The sloping front of a robot's top cover has an opening before its laser scanner's base. This dark pane closes it and should look like part of the cover.

- Opening: starts at the cover's lower edge and ends 27 mm above it. It is 79.5 mm wide at the bottom and 78 at the top.
- Cover: 3 mm thick, measured level. Its face slopes back 9 mm in 32 mm of height and is bowed, from R850 at the bottom to R560 at the top.
- Another cover's flange lies directly under the lower edge, so nothing may hang below it.
- Scanner base: about 15 mm behind the cover's outer face at the top of the opening.
- Dust, wiping and light knocks; it must not be pushed inward or fall out.
- 1,200 per year.

The face is bowed and sloped at once, close to a cone. A thin sheet would bend to that, but would not give the flush middle and the flanges in one piece, so the pane is moulded in dark polycarbonate.

It has a step. The middle fills the opening flush with the cover's face, with a gap of 0.4 mm at the sides and top. Behind the cover it widens into two side flanges, about 7 mm wide and 1.5 thick, which are bonded to the cover's inner face. They keep the pane from falling outward and put the bond out of sight.

The opening is free at the bottom and narrows upward by 1.5° a side. The pane has the same taper and slides up from below. It does not centre itself: the flanges meet the cover while the sides still have their 0.4 mm, which the taper would close only 15 mm further up. Shims of 0.4 mm at both sides and the top must hold it in place until the bond has set. Its lower edge ends 0.3 mm above the cover's, clear of the flange beneath. Step and flanges together are 4.5 mm deep, measured level, which leaves about 10 mm to the scanner's base.

The part in build123d (millimetres):

```python
"""Deck window, drawn where it stands on the robot: z is the height above the floor, the front is at -y. The deck is the cover; its lower edge lies at z = 195."""

import functools
import math
from build123d import *

SHELL_TOP = 195
SHELL_PLAN = dict(side=251, end=370, bow=850, spin=388, bow_blend=120, side_blend=45)
WALL = 3
MOULD_DRAFT, LEAST_DRAFT = 1.5, 0.6
DECK_TOP = 227
DECK_PLAN = dict(side=221, end=361, bow=560, spin=369, bow_blend=150, side_blend=40)
DECK_WINDOW_W, DECK_WINDOW_TOP = 80, 222


def tan(degrees):
    return math.tan(math.radians(degrees))


@functools.cache
def half_plan(side, end, bow, spin, bow_blend, side_blend, offset=0):
    """The front half of the body's outline, run on past the middle."""
    with BuildSketch() as plan:
        with Locations((0, 100)):
            Rectangle(2 * (side + offset), 2 * end, align=(Align.CENTER, Align.MAX))
        Circle(spin + offset, mode=Mode.INTERSECT)
        with Locations((0, bow - end)):
            Circle(bow + offset, mode=Mode.INTERSECT)
        fillet(plan.vertices().group_by(Axis.Y, tol_digits=2)[0], bow_blend + offset)
        fillet(plan.vertices().group_by(Axis.Y, tol_digits=2)[-2], side_blend + offset)
    return plan.sketch


@functools.cache
def bevel_body(inset):
    """The bevelled deck as a solid, set in by inset; the room inside runs on below the rim."""
    share = inset / (DECK_TOP - SHELL_TOP)

    def section(up):
        sizes = {k: v + up * (DECK_PLAN[k] - v) for k, v in SHELL_PLAN.items()}
        sizes["side"] -= 0.35 * inset  # the sides slope most
        return half_plan(**sizes, offset=-inset)

    with BuildPart() as body:
        with BuildSketch(Plane.XY.offset(SHELL_TOP - inset)):
            add(section(-share))
        with BuildSketch(Plane.XY.offset(DECK_TOP - inset)):
            add(section(1 - share))
        loft(ruled=True)
        if inset < WALL:
            fillet([e for e in body.edges().group_by(Axis.Z)[-1] if e.center().Y < 99], 4 - inset)
    return body.part


@functools.cache
def deck_window_prism(grow=0):
    with BuildPart() as prism:
        with BuildSketch(Plane.XZ.offset(350)):
            with Locations((0, SHELL_TOP - 10)):
                Trapezoid(DECK_WINDOW_W + 2 * grow, DECK_WINDOW_TOP + min(grow, 0) - SHELL_TOP + 10, 90 - MOULD_DRAFT, align=(Align.CENTER, Align.MIN))
        extrude(amount=80)
    return prism.part


@functools.cache
def make_deck_window():
    with BuildPart() as outside:
        with Locations((0, -370, 205)):
            Box(120, 60, 60)
        add([bevel_body(WALL), deck_window_prism(-0.4)], mode=Mode.SUBTRACT)
    with BuildPart() as window:
        add(deck_window_prism(7))  # its two side flanges are bonded behind the deck
        add(bevel_body(0), mode=Mode.INTERSECT)
        add(bevel_body(WALL + 1.5), mode=Mode.SUBTRACT)
        add(outside.part, mode=Mode.SUBTRACT)
        split(bisect_by=Plane((0, WALL - SHELL_PLAN["end"], SHELL_TOP + 0.3), z_dir=(0, tan(LEAST_DRAFT), 1)))
    return window.part


result = make_deck_window()
```
